Live busbars inside a switchboard cabinet end 26 mm inside the plane of its side, and 25.4 mm of air to earthed metal must remain; a removable skin on each side, 2000 a year, keeps people away from them. It lies on two corner posts, each 76.2 mm wide at the front and rear of the 609.6 mm depth, and on rails flush with them, the lowest from 38.1 to 114.3 mm, the next, above the busbars, from 723.9 to 800.1 mm, and the highest from 2247.9 to 2324.1 mm above the floor. The posts have M6 threads 57 mm in from front and rear, at the middle height of 1181.1 mm and 540 and 985 mm above and below it; M8 nuts that join the next cabinet sit 32 mm in from front and rear and must stay reachable. It carries only its own weight, indoors.

Only 0.6 mm of the 26 mm gap is to spare, so nothing may reach inward between the posts. That rules out the folded edges a large cover would usually have. The skin is a flat sheet of 1.5 mm DC01 that lies wholly outside the posts, and posts and rails back its rim as flanges would.

Beside the busbars, though, it spans 457 x 610 mm with nothing behind it. A hand's push of 100 N can bend it in by 4.6 mm there, which leaves 21.4 mm of air, 4 mm too little. A sheet of 3 mm would bend an eighth as far, which still takes up the whole 0.6 mm, and would weigh twice as much. So the busbars' designer is asked to draw their ends back 5 mm, to 31 mm inside the plane of the side; 26.4 mm then remains under that push. These ends are splice bars, whose slots let them slide up to 5.4 mm further in on their bolts, so no piece changes shape. The sheet stays at 1.5 mm, and keeps the air gap under a push only with that change.

It measures 526 x 2218 mm. This laps each post by 34 mm and the top and bottom rails by 42 mm, so no gap is left at the rim. The front and rear edges end 41.8 mm in, about 2 mm clear of the M8 nuts.

Ten 7 mm holes take M6 screws, whose heads must be serrated to cut through the powder coating and earth the sheet to the posts. They are symmetrical about both centrelines, so one sheet fits either side and either way up. The weight is 526 x 2218 x 1.5 mm³ of steel, or 13.7 kg, a small load for ten screws.

Laser cutting gives outline and holes in one set-up. The cut edges are brushed to a 0.2 mm break, so that they don't cut hands and the coating covers them; powder coating finishes it.

The model, in CadQuery:

```python
"""Side sheet, from its middle, 1181.1 above the floor: x along the cabinet's depth, y up, z outward from the face that lies on the posts."""

import cadquery as cq

PITCH = 38.1
DEPTH = 16 * PITCH
MID_Y = DEPTH / 2
SKIN_T = 1.5
CLEAR = 7
SIDE_SHEET_W, SIDE_SHEET_H = 526, 2218
SIDE_SCREW_Y, SIDE_SCREW_ZS = 57, (-985, -540, 0, 540, 985)


def grid(xs, ys):
    return [(x, y) for x in xs for y in ys]


def both(size, about=0):
    return about - size, about + size


result = (
    cq.Workplane("XY")
    .rect(SIDE_SHEET_W, SIDE_SHEET_H)
    .extrude(SKIN_T)
    .edges("|Z")
    .fillet(2)
    .faces(">Z")
    .workplane(origin=(0, 0, SKIN_T))
    .pushPoints(grid(both(MID_Y - SIDE_SCREW_Y), SIDE_SCREW_ZS))
    .hole(CLEAR)
)
```
